The front wall of a soil-bed rover has five spare 4.5 mm screw holes that must be kept shut against fine dry dust until someone needs them. They lie in a row, at 0, ±86.5 and ±173 mm from the wall's centre line. Strips of edge tape begin 8 mm outboard of the two end holes, and the covers shouldn't ride up on them. The wall is smooth, flat laminate. Nothing loads the covers, though a technician should be able to remove one without tools. Ten are needed a year.

A plug would need access from behind or a tight hole, so I close each hole with a round patch of self-adhesive PET film, 0.2 mm thick. It follows the flat wall, and it peels off when the hole is wanted.

The diameter is 15 mm. Over a 4.5 mm hole that leaves a bonded ring just over 5 mm wide all round, and the patch stays 0.5 mm short of the edge tape at the end holes. A round shape has no corner to lift and needs no lining up.

The patches are laser-cut from the sheet, since ten a year don't pay for a punch.

CAD program (FreeCAD, mm):

```python
"""Hole patch."""

import FreeCAD as App
import Part
from FreeCAD import Vector

PATCH_D = 15
FILM = 0.2

result = Part.makeCylinder(PATCH_D / 2, FILM)
Part.show(result)
```
